In a walking robot's left hip, this link carries the leg from the roll drive to the yaw drive, 40 a year. From the hip's centre, x forward, y left and z up, the roll drive's output faces forward at x = 27.5 with a 44 mm pilot and six M6 threads on a 58 mm circle; the yaw drive's output faces up at z = -84, centred on x = 0, y = -29, with a 30 mm pilot and six M5 threads on 42 mm, backed by a ring 54 mm across. The roll drive and its carrier fill a radius of 54 mm about the roll axis behind x = 27.5, and a flat 3 x 7 mm harness must pass from one hollow shaft to the other; the hip puts 75 N m into the link for long spells and 220 N m for moments, about the sideways axis, and the roll drive puts in as much about its own.

The two faces stand at right angles, so the link is an angle: a 12 mm upright on the roll drive and an 8 mm foot on the yaw drive. It's milled from one block of titanium Ti-6Al-4V, because a bolted corner would have to carry the whole hip moment. It weighs about 320 g, 120 more than in 7075 aluminium.

The foot is worst loaded where it leaves the upright, just outside the ring that backs it. It's 51 mm wide there, so 220 N m gives 220,000 / (51 x 8² / 6) = 404 MPa. At 75 N m it's 138. The roll drive's 220 N m twists the same section, which adds 220,000 / (0.3 x 51 x 8²) = 225 MPa of shear. When both peaks meet, that makes √(404² + 3 x 225²) = 561. 7075 yields at about 420 in a block this thick and would bend; the titanium yields at about 830. In long spells the two drives' 75 N m make 561 x 75 / 220 = 191, and 7075 endures only about 160 for long; the titanium endures about 450. A sharp corner between foot and upright could double the 191, so the corner has a 3 mm radius, cut back round the nearest screw's head; even if the 191 doubles there, it's 382. A 7 mm foot would bring that to 499. The peak case still needs a fatigue test.

Bored pilots centre both drives, so the screws only clamp. Those in the foot are countersunk. The foot's top at z = -76 leaves 22 mm to the roll drive's carrier. But when the leg swings 20° inward, the foot's inner edge passes 0.8 mm from the hip's pitch drive, so there's no room for the 13 mm that a foot of 7075 would need.

A groove 7 mm wide and 4.5 deep leads the harness down the upright's front to a hole, and through it to the yaw shaft.

CAD program (CadQuery, mm):

```python
"""Left roll link, of titanium Ti-6Al-4V."""

import math
import cadquery as cq

HIP_Y, LEG_Y = 141, 112  # hip roll axis and leg, from the middle
HIP_YAW_Z = -84
CLEARANCE = {2: 2.4, 2.5: 2.9, 3: 3.4, 4: 4.5, 5: 5.5, 6: 6.6}  # ISO 273 medium
SUNK_HEAD = {3: (6.72, 2), 4: (8.96, 2.5), 5: (11.2, 3), 6: (13.44, 4)}  # ISO 10642: head, key
LEAD = 0.5  # lead-in chamfer
FAR = 400
LARGE = dict(bearing=13, flange=8, ring=13, pilot=44, circle=58, out=6)
MEDIUM = dict(pilot=30, circle=42, out=5)
OUT_SCREWS = 6
ROLL_PLATE, ROLL_BASE, ROLL_BASE_HALF = 12, 8, 25.5
ROLL_ROOT = 3  # radius between foot and upright
HIP_ROLL_X = LARGE["ring"] / 2 + LARGE["bearing"] + LARGE["flange"]
CORNER = 7.5  # inside corners, for a 14 mm cutter
CABLE_SLOT = 7
ROLL_OFFSET = HIP_Y - LEG_Y


def cable_groove():
    """The bent groove for the cable, from the pilot bore down to the slot through the plate."""
    r = CABLE_SLOT / 2
    d = r * math.sqrt(0.5)
    bend = -37 + r * math.tan(math.radians(22.5))
    start = HIP_ROLL_X + ROLL_PLATE - 4.5
    return (
        cq.Workplane("YZ", origin=(start, 0, 0))
        .moveTo(r, 0)
        .lineTo(r, -37)
        .tangentArcPoint((d, -37 - d), relative=False)
        .lineTo(-24 + d, -61 - d)
        .threePointArc((-24 - d, -61 - d), (-24 - d, -61 + d))
        .lineTo(-r, bend)
        .lineTo(-r, 0)
        .close()
        .extrude(ROLL_PLATE)
        .edges("|X")
        .edges(cq.selectors.NearestToPointSelector((start + ROLL_PLATE / 2, -r, bend)))
        .fillet(4)
    )


def make_left_roll_link():
    inner, outer, top = -ROLL_OFFSET - ROLL_BASE_HALF, -ROLL_OFFSET + ROLL_BASE_HALF, HIP_YAW_Z + ROLL_BASE
    front = HIP_ROLL_X + ROLL_PLATE

    # upright
    back = cq.Workplane("YZ", origin=(HIP_ROLL_X - 2 * ROLL_ROOT, 0, 0))
    thickness = ROLL_PLATE + 2 * ROLL_ROOT
    web = back.polyline(
        [(inner, HIP_YAW_Z), (inner, top + 2), (-35, -50), (-35, 0), (30, 0), (30, -18), (outer, top + 6), (outer, HIP_YAW_Z)]
    ).close().extrude(thickness)
    upright = (
        cq.Workplane(back.plane)
        .circle(74 / 2)
        .extrude(thickness)
        .union(web)
        .edges("|X")
        .edges(cq.selectors.BoxSelector((0, -60, top + 4), (60, 60, -10)))
        .fillet(CORNER + 1)
    )

    # foot
    foot = (
        cq.Workplane("XY", origin=(-29, -ROLL_OFFSET, HIP_YAW_Z))
        .box(HIP_ROLL_X + 29, 2 * ROLL_BASE_HALF, ROLL_BASE, centered=(False, True, False))
        .edges("|Z and <X")
        .fillet(20)
    )

    # clears the upright's back, but for the root's radius
    clearing = (
        cq.Workplane("XY", origin=(HIP_ROLL_X - FAR, 0, top))
        .box(FAR, 2 * FAR, FAR, centered=(False, True, False))
        .edges(">X and <Z")
        .fillet(ROLL_ROOT)
    )
    # way of the nearest screw's head
    head_way = (
        cq.Workplane("XY", origin=(MEDIUM["circle"] / 2, -ROLL_OFFSET, top))
        .circle((SUNK_HEAD[MEDIUM["out"]][0] + 0.6) / 2)
        .extrude(ROLL_ROOT)
    )
    link = upright.union(foot).cut(clearing).cut(head_way)

    # pilot bore with its lead-in, and screw holes, for the hip roll drive
    link = (
        link.copyWorkplane(cq.Workplane(cq.Plane((HIP_ROLL_X, 0, 0), (0, 1, 0), (-1, 0, 0))))
        .pushPoints([(0, 0)])
        .cskHole(LARGE["pilot"], LARGE["pilot"] + 2 * LEAD, 90)
        .copyWorkplane(cq.Workplane("YZ", origin=(front, 0, 0)))
        .polarArray(LARGE["circle"] / 2, 0, 360, OUT_SCREWS)
        .hole(CLEARANCE[LARGE["out"]], ROLL_PLATE)
    )

    # cable way
    cable_slot = (
        cq.Workplane("YZ", origin=(HIP_ROLL_X, 0, 0))
        .center(-20, -57)
        .slot2D(math.hypot(8, 8) + CABLE_SLOT + 2, CABLE_SLOT + 2, 45)
        .extrude(2 * ROLL_PLATE)
    )
    link = link.cut(cable_groove()).cut(cable_slot)

    # pilot bore with its lead-in, and countersunk holes, for the hip yaw drive
    return (
        link.copyWorkplane(cq.Workplane(cq.Plane((0, -ROLL_OFFSET, HIP_YAW_Z), (1, 0, 0), (0, 0, -1))))
        .pushPoints([(0, 0)])
        .cskHole(MEDIUM["pilot"], MEDIUM["pilot"] + 2 * LEAD, 90)
        .copyWorkplane(cq.Workplane("XY", origin=(0, -ROLL_OFFSET, top)))
        .polarArray(MEDIUM["circle"] / 2, 0, 360, OUT_SCREWS)
        .cskHole(CLEARANCE[MEDIUM["out"]], SUNK_HEAD[MEDIUM["out"]][0], 90)
    )


result = make_left_roll_link()
```
